Under a drone's right wing hangs a boom with a lift rotor at each end. This rib passes its loads into the wing.

Datum: the boom's axis at mid-length; x forward, y outboard, z up. The wing section here is a NACA 5313 with a trailing edge 2.4 thick, 259 long, leading edge at x = 89, z = 30.6, nose up 2.5 degrees and tip up 0.6, skins 1.08. Per 100 outboard the chord loses 11 and the leading edge runs back 8. Two 12 mm metal bushes stand upright at x = 27 and -107, on feet 14 x 28 x 7 with undersides at z = 18.5. A floating connector, 46 x 11, ears 54 apart, faces down at x = -48, z = 22; its leads leave above. A servo's lead, three 1.1 cores, passes outboard at x = -74, z = 37.

The wing's joining tube has a 22 sleeve at x = -4, z = 38.5, ending at y = 8. The spar crosses at x = 12: a 3 mm web between carbon strips 8 x 1.5, which must not be cut. One rotor at 60 N, 400 ahead, lifts the front bush with 227 N and pulls the rear one down with 167 N. 120 a year.

The part gathers two bushes, a sleeve, a connector and a spar in one curved section, so it is sintered in PA12.

It is a tray 30 wide with a 4 web on the outboard side, which carries the bushes' forces to spar and sleeve, and 1.5 flanges bonded to the skins. Posts fill it round the bushes, each with a recess that keeps its foot from turning. The bushes must be bonded in: the feet lie under the rib, so nothing else holds the rear one against its 167 N. Over 12 of height that puts about 0.4 MPa on the bond.

The carbon strips run unbroken in grooves across top and bottom. Spar web and rib are halved into each other: the rib has a slot from below, and stays whole above it.

The sleeve ends in a blind seat with about 7 of nylon behind it. Bonded there, it takes the boom's pitching moment inboard in torsion.

Above the connector the flange is cut away so that the leads can bend. A 5 hole in the web passes a servo's lead.

The model, in build123d:

```python
"""Right boom rib, in its wing's frame: the origin is the leading edge at the wing's root, x runs forward along the chord, z up from it, and outboard is -y.

The boom's axis at mid-length lies at (-113.3, -293.7, -26.7) here. The left rib is built first, then mirrored.
The product's frame is the drone's: in it the left boom's axis at mid-length lies at (0, 400, 200).
"""

import math
from collections import namedtuple
from functools import cache
from build123d import *

GLUE = 0.16
FIT = 0.1
SKIN = 1.08
PLY = 3
WING_AT, DIHEDRAL, INCIDENCE = (112, 106, 228.5), 0.6, 2.5
ROOT_CHORD, END_CHORD, PANEL, WING_SWEEP = 292, 178, 1024, 80
WING_THICK, WING_CAMBER, CREST, TRAILING_EDGE = 0.13, 0.05, 0.3, 2.4
BOOM_Y = 400
BOOM_Z = 200
JOINER_AT = (-4, 238.5)
SLEEVE_D = 22
SLEEVE_END = 408
ROOT_RIB = 20
BOOM_RIB = (279, 309)
RIB_FLANGE = 1.5
BOOM_WEB = 4
SPAR_X, SPAR_SWEEP, SPAR_CAP, TIP_LAP = -87.5, 0.04, (8, 1.5), 10
CAP_TILT, CAP_BED = {1: 1.8, -1: 0.9}, {1: FIT, -1: 0}  # the upper (1) and lower (-1) cap lean with their skins; the upper has a thicker bond line under the crest
INSIDE = SKIN + 2 * FIT  # ribs, caps and cores lie this deep, behind the skins' bond line
BOOM_SCREWS = (27, -107)
HARDPOINT_D = 12
BOOM_PLUG_X = -48
SEAT = (14, 28)
SEAT_Z = 18.5
FOOT_T = 7
SERVO_LEAD_X = -186
SERVO_LEAD_Z = 13
TUBE = 20
Connector = namedtuple("Connector", "width height depth contacts ears cups", defaults=[0])
BOOM_PLUG = Connector(46, 11, 10, tuple((6 * k - 15, 0, 3.5) for k in range(6)), 54, 5)
EAR_W = 7
EAR_T = 2
EAR_SUNK = 2.2
FLOAT = 0.5
EAR_PILOT = 7.3
WING = Pos(*WING_AT) * Rot(DIHEDRAL, 0, 0) * Rot(0, -INCIDENCE, 0)


def block(x0, x1, y0, y1, z0, z1):
    return Solid.make_box(abs(x1 - x0), abs(y1 - y0), abs(z1 - z0), Plane((min(x0, x1), min(y0, y1), min(z0, z1))))


def rod(d, a, b):
    way = Vector(b) - Vector(a)
    return Solid.make_cylinder(d / 2, way.length, Plane(a, z_dir=way))


def peg(place, d, z0, z1):
    return place * rod(d, (0, 0, z0), (0, 0, z1))


def rounded(length, width, radius):
    outline = Face(Wire.make_rect(length, width))
    return outline.fillet_2d(radius, outline.vertices())


def upright(face, z0, z1):
    """A plan drawn out between two heights."""
    return Solid.extrude(Pos(0, 0, z0) * face, (0, 0, z1 - z0))


def slab(place, length, width, radius, z0, z1):
    """A plate with round corners about a place's z axis."""
    return place * upright(rounded(length, width, radius), z0, z1)


def teardrop(a, ra, b, rb):
    """The face that wraps two circles."""
    a, b = Vector(*a), Vector(*b)
    way, lean = (b - a).normalized(), math.degrees(math.acos((ra - rb) / (b - a).length))
    up, down = (way.rotate(Axis.Z, turn) for turn in (lean, -lean))
    return Face(Wire([Edge.make_three_point_arc(a + up * ra, a - way * ra, a + down * ra), Edge.make_line(a + down * ra, b + down * rb),
                      Edge.make_three_point_arc(b + down * rb, b + way * rb, b + up * rb), Edge.make_line(b + up * rb, a + up * ra)]))


def foil_z(s, chord, thick, camber, side, edge=TRAILING_EDGE):
    """Height of a NACA four-digit section's upper (1) or lower (-1) face at the fraction s of its chord."""
    half = 5 * thick * (0.2969 * math.sqrt(s) - 0.126 * s - 0.3516 * s ** 2 + 0.2843 * s ** 3 - 0.1036 * s ** 4)
    mean = camber * (1 - ((s - CREST) / (CREST if s < CREST else 1 - CREST)) ** 2)
    return chord * (mean + side * half) + side * s * edge / 2


def foil_points(chord, thick, camber=0.0, inset=0.0, end=1.0, edge=TRAILING_EDGE):
    """(x, z) from the upper trailing edge round the nose, which lies at the origin, to the lower one."""
    def at(t):
        s = end * (1 - math.cos(t * math.pi / 2))
        return Vector(-s * chord, foil_z(s, chord, thick, camber, 1 if t < 0 else -1, edge))
    points = []
    for k in range(-14, 15):
        way = (at(min(k / 14 + 1e-4, 1)) - at(max(k / 14 - 1e-4, -1))).normalized()
        point = at(k / 14) + Vector(way.Y, -way.X) * inset
        points.append((point.X, point.Y))
    return points


def foil(place, *sizes, **more):
    points = [Vector(x, 0, z) for x, z in foil_points(*sizes, **more)]
    return place * Wire([Edge.make_spline(points, parameters=list(range(len(points)))), Edge.make_line(points[-1], points[0])])


def wing_chord(y):
    return ROOT_CHORD + (END_CHORD - ROOT_CHORD) * y / PANEL


def wing_x(y, s=0.0):
    return -WING_SWEEP * y / PANEL - s * wing_chord(y)


def wing_z(x, y, side):
    return foil_z((wing_x(y) - x) / wing_chord(y), wing_chord(y), WING_THICK, WING_CAMBER, side)


def wing_body(y0, y1, inset=0.0, end=1.0):
    return Solid.make_loft([foil(Pos(wing_x(y), y), wing_chord(y), WING_THICK, WING_CAMBER, inset, end) for y in (y0, y1)], ruled=True)


ALONG_Y, OVER = Rot(-90, 0, 0), Rot(180, 0, 0)
IN_WING = WING.inverse()
BOOM_AXIS = Pos(0, BOOM_Y, BOOM_Z)
SEATS = [BOOM_AXIS * Pos(x, 0, SEAT_Z) for x in BOOM_SCREWS]
BOOM_SOCKET = Pos(BOOM_PLUG_X, BOOM_Y, BOOM_Z + TUBE / 2 + BOOM_PLUG.depth + 2) * OVER


def ear_screws(face, plug):
    return [face * Pos(x, 0, -EAR_SUNK) for x in (-plug.ears / 2, plug.ears / 2)]


def plug_pocket(face, plug, z0, z1, play=FIT):
    return slab(face, plug.width + 2 * play, plug.height + 2 * play, 2, z0, z1)


def plug_seat(face, plug, depth, play=FIT, pilot=EAR_PILOT):
    """The room for a screwed plug or socket: its body, its ears and their screws' pilot holes."""
    ears = slab(face, plug.ears + EAR_W + 2 * play, EAR_W + 2 * play, 2, -EAR_SUNK - EAR_T, 4)
    return [plug_pocket(face, plug, -depth, 4, play), ears, *(peg(place, 1.7, -pilot, 0) for place in ear_screws(face, plug))]


def spanwise(at, y=0.0):
    """A place at (x, z) whose z axis points to the left wing tip."""
    return Pos(at[0], y, at[1]) * ALONG_Y


def spar_x(y):
    return SPAR_X - SPAR_SWEEP * y


def lightening(y, s0, s1, margin):
    """A window in a rib between two fractions of the chord, laid flat."""
    ends = []
    for s, way in ((s0, -1), (s1, 1)):
        x = wing_x(y, s) + way * 6
        top, bottom = wing_z(x, y, 1), wing_z(x, y, -1)
        ends += [(x, (top + bottom) / 2), (top - bottom) / 2 - INSIDE - margin]
    return teardrop(*ends)


def through_rib(face, y0, y1):
    return Solid.extrude(Pos(0, y0) * Rot(90, 0, 0) * face, (0, y1 - y0, 0))


SPAR_ENDS = (ROOT_RIB + GLUE, PANEL - TIP_LAP - 2 * GLUE)


def spar_edge(y, side, depth):
    """A point on the spar's line, a depth inside the upper or lower cap's outer face."""
    return Vector(spar_x(y), y, wing_z(spar_x(y), y, side) - side * (INSIDE + CAP_BED[side] + depth))


def spar_notch_z():
    """Spar and boom rib are halved into each other at this height."""
    return spar_edge(sum(BOOM_RIB) / 2, 1, SPAR_CAP[1] + 6).Z


def cap_place(side):
    """The middle of the upper (1) or lower (-1) cap, its x along the spar."""
    a, b = (spar_edge(y, side, SPAR_CAP[1] / 2) for y in SPAR_ENDS)
    return Plane((a + b) / 2, x_dir=b - a, z_dir=Vector(1, 0, 0).cross(b - a)).location * Rot(CAP_TILT[side], 0, 0)


def on_spar(y):
    """A place on the spar's line, its y along the spar."""
    return Pos(spar_x(y), y) * Rot(0, 0, math.degrees(math.atan(SPAR_SWEEP)))


def rib_room(y0, y1, bosses):
    """The hollow of a rib, inside its flanges and round its bosses, which are given in the product's frame."""
    return wing_body(y0, y1, INSIDE + RIB_FLANGE, 0.91) - [IN_WING * boss for boss in bosses]


@cache
def make_left_boom_rib():
    """It ties the boom's two hardpoints to the spar and the joiner, and holds the boom's socket"""
    (y0, y1), socket = BOOM_RIB, (IN_WING * BOOM_SOCKET).position
    half = SPAR_CAP[0] / 2 + GLUE
    with BuildPart() as rib:
        add(wing_body(y0, y1, INSIDE, 0.95))
        bosses = [seat * block(-reach, SEAT[0] / 2 + 2, -30, 30, 0, 50) for seat, reach in zip(SEATS, (22, SEAT[0] / 2 + 2))]
        bosses += [peg(spanwise(JOINER_AT), SLEEVE_D + 5, 380, 420), BOOM_SOCKET * block(-BOOM_PLUG.ears / 2 - 6, BOOM_SCREWS[0] - BOOM_PLUG_X, -30, 30, -BOOM_PLUG.depth, 5)]
        add(rib_room(y0 - 1, y1 - BOOM_WEB, bosses), mode=Mode.SUBTRACT)
        # The caps are bonded in grooves right across it, and the web in a slot from below; under the crest the bond line is as thick as the cap's.
        add(on_spar(y0) * block(-45, 25, -5, y1 - y0 + 5, spar_notch_z(), 40) - wing_body(y0 - 10, y1 + 10, INSIDE + CAP_BED[1], 0.95), mode=Mode.SUBTRACT)
        add([cap_place(side) * block(-500, 500, -half, half, -side * (SPAR_CAP[1] / 2 + FIT), 3 * side) for side in (1, -1)], mode=Mode.SUBTRACT)
        add(on_spar(y0) * block(-PLY / 2 - GLUE, PLY / 2 + GLUE, -2, y1 - y0 + 2, -20, spar_notch_z() + FIT), mode=Mode.SUBTRACT)
        add(through_rib(lightening(y1, 0.06, 0.17, 3.5), y0 - 1, y1 + 1), mode=Mode.SUBTRACT)
        # Over the socket the flange is cut away: 15 is free for the cups and the phase leads' bend. The servo's lead passes behind them.
        add(slab(Pos(socket.X, y0), BOOM_PLUG.width - 4, 2 * (socket.Y - y0) + BOOM_PLUG.height, 3, socket.Z + BOOM_PLUG.depth + 2, 40), mode=Mode.SUBTRACT)
        add(rod(5, (SERVO_LEAD_X, y1 - BOOM_WEB - 1, SERVO_LEAD_Z), (SERVO_LEAD_X, y1 + 1, SERVO_LEAD_Z)), mode=Mode.SUBTRACT)
        # The sleeve ends in a closed seat, and takes the boom's pitching moment to the root in torsion.
        seats = [peg(spanwise(JOINER_AT), SLEEVE_D + 2 * FIT, 380, SLEEVE_END + FIT), *plug_seat(BOOM_SOCKET, BOOM_PLUG, BOOM_PLUG.depth + 1, FLOAT)]
        seats += [peg(seat, HARDPOINT_D + 2 * FIT, 0, 50) for seat in SEATS] + [seat * block(-SEAT[0] / 2 - FIT, SEAT[0] / 2 + FIT, -30, 30, 0, FOOT_T + FIT) for seat in SEATS]
        add([IN_WING * seat for seat in seats], mode=Mode.SUBTRACT)
    return rib.part


shape = make_left_boom_rib()

result = shape.mirror(Plane.XZ)
```
